- Carries a vehicle's control electronics, so that they are wired on the bench and go into the side cabinet as one unit.
- Datum: the part's middle, X along the cabinet. Room: 1,500 x 310 mm.
- It stands on 8 mm spacers over six M6 threads at X -705, -70 and 705, Y ±135.
- Devices, length x width in mm: servo drive 200 x 130, computer 220 x 150, safety controller 230 x 110, converter 190 x 100, radio 160 x 70, network switch 110 x 50, two distribution blocks 100 x 60, two contactors 60 x 60, relay 80 x 40, fuse 80 x 30. Each has two M5 screws, 20 mm further apart than its length.
- A circuit board with M3 screws at 90 x 60 mm.
- A brake release lever near the front (-Y) edge, M5 screws 115 mm apart.
- Together about 9 kg. Screws go in from above only.
- 100 a year.

Nothing can be held from below once the plate lies in the cabinet, so every device screw needs a thread in the plate itself. That sets the thickness: 5 mm gives M5 six turns. The load of 9 kg would allow less.

S235 is enough, zinc-plated, so the devices can earth through it. The plate is 1,440 x 300 mm with 8 mm corners, which leaves 30 mm free at each end. It weighs 17 kg.

It is cut flat, then tapped: 26 M5 holes for twelve devices and the lever, and four M3 for the board. Six 6.6 mm holes pass the M6 screws. The lever's holes lie at X 355 and 470, 50 mm from the front edge, where a hand finds it first.

The part in CadQuery (millimetres):

```python
"""Mounting plate."""

import cadquery as cq

CLEAR = {3: 3.4, 4: 4.5, 5: 5.5, 6: 6.6, 8: 9, 10: 11, 12: 13.5, 16: 17.5, 24: 26}  # ISO 273, medium
DEVICE = {"Servo drive": (200, 130, 58), "Vehicle computer": (220, 150, 70), "Safety controller": (230, 110, 95), "Network switch": (110, 50, 110), "Radio": (160, 70, 40),
          "Converter": (190, 100, 50), "Contactor": (60, 60, 75), "Main fuse": (110, 40, 45), "Charge fuse": (110, 40, 45), "Converter fuse": (80, 30, 35), "Distribution block": (100, 60, 55),
          "Draw-wire encoder": (80, 70, 90), "Floor camera": (70, 70, 55), "Plug box": (200, 40, 30), "Precharge relay": (80, 40, 40), "Charge controller": (100, 50, 60), "Lowering brake": (120, 60, 60)}
EAR = 10
TRAY = (1440, 300)
TRAY_T = 5
TRAY_SCREWS = [(x, y) for x in (-705, -70, 705) for y in (-135, 135)]
ON_TRAY = [("Converter fuse", -610, 75), ("Contactor", -635, -10), ("Contactor", -635, -90), ("Distribution block", -460, 75), ("Distribution block", -490, -40), ("Servo drive", -250, 65),
           ("Converter", -250, -80), ("Vehicle computer", 110, 55), ("Safety controller", 380, 65), ("Network switch", 600, 85), ("Radio", 590, -10), ("Precharge relay", -490, -110)]
BOARD_HOLES = [(x, y) for x in (-45, 45) for y in (-30, 30)]
TRAY_BOARD = (130, -85)
RESCUE_AT = (400, -100)
RESCUE_SCREWS = [(-45, 0), (70, 0)]


def pair(at, pitch):
    return [(at[0] + s * pitch / 2, at[1]) for s in (-1, 1)]


def shifted(points, *origins):
    return [(x + u, y + v) for u, v in origins for x, y in points]


def device_screws(name, *places):
    return shifted(pair((0, 0), DEVICE[name][0] + 2 * EAR), *places)


plate = (
    cq.Workplane("XY")
    .rect(*TRAY)
    .extrude(TRAY_T)
    .edges("|Z")
    .fillet(8)
    .faces(">Z")
    .workplane(origin=(0, 0, TRAY_T))
    .pushPoints(TRAY_SCREWS)
    .hole(CLEAR[6])
    .pushPoints([p for name, x, y in ON_TRAY for p in device_screws(name, (x, y))] + shifted(RESCUE_SCREWS, RESCUE_AT))
    .hole(5)
    .pushPoints(shifted(BOARD_HOLES, TRAY_BOARD))
    .hole(3)
)

result = plate
```
